The hollow base of a floor-mounted robot is open underneath, where the cables pass, and needs a removable closure against dirt and oil. Taking the floor as datum, a ring-shaped seat lies 11 mm up, in a recess 378 mm across round an opening of about 334 mm. Twelve M5 threads are spaced 28° apart on a 356 mm circle, except for a gap of 52° at the rear, under the cable duct. A 2 mm rubber gasket, squeezed to 1.7 mm, goes between. Nothing may touch the floor. The closure carries only the odd cable resting on it. One is fitted to each robot, 300 a year.

Height decides this piece. From the 11 mm under the seat, the gasket takes 1.7 and an M5 socket head 5, which leaves 4.3 mm for the cover and its clearance. Steel sheet of 3 mm leaves 1.3 mm above the floor; 4 mm would leave only 0.3.

The cover is a plain disc 374 mm across, 2 mm clear of the recess all round. Its twelve 5.5 mm holes follow the threads, including the wide gap. There the screws are 156 mm apart, against 86 mm elsewhere, and the stiffness of the sheet has to press the gasket. That is the place to watch for leaks. Squeezing the rubber by 0.3 mm takes some 0.6 MPa, or 11.4 N on each millimetre of its 19 mm wide ring. Under that, a 60 mm wide strip of the sheet, held at both screws, would bow 0.62 mm across the wide gap, against 0.06 mm elsewhere, so the gasket goes slack in the middle. It is therefore bedded in neutral-cure silicone there, on both faces, from screw to screw, and the silicone fills what the sheet gives way. Whoever takes the cover off cuts it free there with a knife, and beds the gasket anew.

DC01 is cheap, and stiff enough for this everywhere but across the wide gap. The disc is laser cut in one pass, with no bends, and powder coated against rust from a wet floor.

The part in build123d (millimetres):

```python
"""Bottom cover. z = 0 is the face against the gasket, 9.3 mm above the floor; z points down and x to the rear."""

import math
from build123d import *

CLEAR = {3: 3.4, 4: 4.5, 5: 5.5, 6: 6.6, 8: 9, 10: 11, 12: 13.5, 14: 15.5}  # ISO 273, medium
BOTTOM_COVER = 374
BOTTOM_CIRCLE = 356
BOTTOM_ANGLES = tuple(range(26, 360, 28))  # no screw lies under the duct; the gasket is bedded in silicone there
PANEL_THICK = 3


def polar(radius, angle):
    return radius * math.cos(math.radians(angle)), radius * math.sin(math.radians(angle))


def ring(circle, angles):
    """Spots on a bolt circle: at the angles given, or so many of them, half a step off the x axis."""
    return [polar(circle / 2, a) for a in ([(k + 0.5) * 360 / angles for k in range(angles)] if isinstance(angles, int) else angles)]


def disc(d, at=(0, 0)):
    with BuildSketch() as sketch:
        with Locations(at):
            Circle(d / 2)
    return sketch.sketch


def pierced(shape, *holes):
    """A flat outline less (diameter, spots) holes."""
    with BuildSketch() as sketch:
        add(shape)
        for d, spots in holes:
            with Locations(*spots):
                Circle(d / 2, mode=Mode.SUBTRACT)
    return sketch.sketch


def bottom_cover_outline():
    return pierced(disc(BOTTOM_COVER), (CLEAR[5], ring(BOTTOM_CIRCLE, BOTTOM_ANGLES)))


sketch = bottom_cover_outline()
thick = PANEL_THICK

with BuildPart() as piece:
    extrude(sketch, amount=thick)

result = piece.part
```
